- Outlet of a drone's removable spray tank. It shuts itself when the tank is lifted and opens when the tank is set down.
- Datum: lower face of the tank's outlet bush; z up, mm.
- Bush: M24 × 2 internal thread, face 38 across. A flat gasket, 1.6 thick when pressed, lies under it.
- Below: a socket with a bore of 25.0 to 25.3 and its floor at −36.5. It seals on a 20 × 3 O-ring carried by this part at about −25. A fixed pin, 3 to 4 thick, has its tip at −27.
- Inside: a 12 mm steel ball, pressed down by a spring 9.6 across.
- An HDPE cap, with a plug 17 across, is welded on the upper end at +10.5. It holds spring and dip hose.
- Flow: 5 l/min. Unscrewed for cleaning.
- Pesticides. 6,000 a year.

The cap is welded on, so the body is HDPE too, which also resists pesticides.

The pin's tip sets the seat. I place a 45° cone so that the closed ball's lowest point is 5.5 mm below the tip; setting the tank down then lifts it by that much. The mouth is 8 mm. Beside the pin about 40 mm² stay open, so 5 l/min passes at 2 m/s. Above the seat the bore widens from 16 to 17.2 mm, which lets liquid round the ball and leaves 2.1 mm of wall behind the O-ring groove.

The groove is 20.4 mm across and squeezes the ring by about a fifth. The spigot's end is tapered to find the socket. The shut ball reaches down to −32.5: out of an end at −32 it would stand 0.5 mm, and with the tank off a knock there could let pesticide out. So the end is at −33, which keeps the ball 0.5 mm inside it and leaves 3.5 mm free above the socket's floor.

A hexagon, 31 mm across flats, takes a spanner and presses the gasket. The body is moulded, then groove and thread are turned, so that no parting line crosses a sealing face.

The part in build123d (millimetres):

```python
"""Valve body. z counts from the aircraft's own zero; the brief's datum, the bush's lower face, is BUSH_LOW, at z = 283.5."""

import math
from functools import cache
from build123d import *

TANK_SEAT = 285
SQUEEZED = 1.6
SPIGOT_D = 25
SPIGOT_LOW = 250.5  # 0.5 below the shut ball, to guard it from knocks
VALVE_TOP = 294
VALVE_THREAD = 24
VALVE_RELIEF = (21.5, 3.5)
SEAL_GROOVE = (20.4, 256.5, 260.5)
ADD = Mode.ADD
CUT = Mode.SUBTRACT
CENTRE = [(0, 0)]


def polar(r, angle):
    return r * math.cos(math.radians(angle)), r * math.sin(math.radians(angle))


def bolt_circle(d, count, start=0):
    return [polar(d / 2, start + 360 * k / count) for k in range(count)]


def inset(points, by):
    """A polygon with every side moved inward."""
    ring = [Vector(*p) for p in points]
    turn = math.copysign(1, sum(a.cross(b).Z for a, b in zip(ring, ring[1:] + ring[:1])))
    normals = [Vector(0, 0, turn).cross(b - a).normalized() for a, b in zip(ring, ring[1:] + ring[:1])]
    return [tuple(p + (m + n) * (by / (1 + m.dot(n))))[:2] for p, m, n in zip(ring, normals[-1:] + normals, normals)]


def outline(points, r=0):
    """A closed sketch through the points, with corners of radius r."""
    with BuildSketch(mode=Mode.PRIVATE) as sketch:
        with BuildLine():
            Polyline(*points, close=True)
        make_face()
        if r:
            fillet(sketch.vertices(), r)
    return sketch.face()


def prism(points, z0, z1, r=0, draft=0, mode=ADD, on=Plane.XY):
    """Extrudes a polygon from z0 to z1; draft narrows it on the way."""
    if draft:
        lean = abs(z1 - z0) * math.tan(math.radians(draft))
        return loft([on.offset(z0) * outline(points, r), on.offset(z1) * outline(inset(points, lean), r)], ruled=True, mode=mode)
    return extrude(on.offset(z0) * outline(points, r), z1 - z0, dir=on.z_dir, mode=mode)


def post(d, z0, z1, at=CENTRE, draft=0, mode=ADD, on=Plane.XY):
    """Round bosses, d across at z0; draft narrows them toward z1."""
    h = abs(z1 - z0)
    feet = [Plane(on.from_local_coords((x, y, z0)), on.x_dir, on.z_dir * math.copysign(1, z1 - z0)) for x, y in at]
    add([Solid.make_cone(d / 2, d / 2 - h * math.tan(math.radians(draft)), h, f) if draft else Solid.make_cylinder(d / 2, h, f) for f in feet], mode=mode)


def hole(d, z0, z1, at=CENTRE, draft=0, on=Plane.XY):
    post(d, z0, z1, at, draft, CUT, on)


def turned(profile, mode=ADD, on=Plane.XY):
    """Revolves a profile of (r, z) about the plane's normal."""
    return revolve(on * (Plane.XZ * outline(profile)), Axis(on.origin, on.z_dir), mode=mode)


@cache
def make_ring(outside, bore, z0, z1):
    with BuildPart() as ring:
        post(outside, z0, z1)
        if bore:
            hole(bore, z0, z1)
    return ring.part


TANK_UNDER = TANK_SEAT + 1
SEAT_Z, BUSH_LOW = SPIGOT_LOW + 2, TANK_UNDER - 2.5
VALVE_FLANGE = BUSH_LOW - SQUEEZED
cast = False

r, neck, (groove, low, high) = SPIGOT_D / 2, VALVE_THREAD / 2, SEAL_GROOVE
with BuildPart() as body:
    turned([(0, SPIGOT_LOW), (r - 2, SPIGOT_LOW), (r - 0.25, SPIGOT_LOW + 3), (r, VALVE_FLANGE - 3), (neck + 0.3 * cast, VALVE_FLANGE), (neck + 0.15 * cast, VALVE_TOP), (0, VALVE_TOP)])
    prism(bolt_circle(36, 6), VALVE_FLANGE, VALVE_FLANGE - 3, 2, 1)
    turned([(0, SPIGOT_LOW), (4, SPIGOT_LOW), (4, SEAT_Z), (8, SEAT_Z + 4), (8.6, VALVE_TOP), (0, VALVE_TOP)], CUT)
    if not cast:
        add([make_ring(SPIGOT_D + 1, groove, low, high), make_ring(SPIGOT_D, VALVE_RELIEF[0], VALVE_FLANGE, VALVE_FLANGE + VALVE_RELIEF[1])], mode=CUT)

result = body.part
```
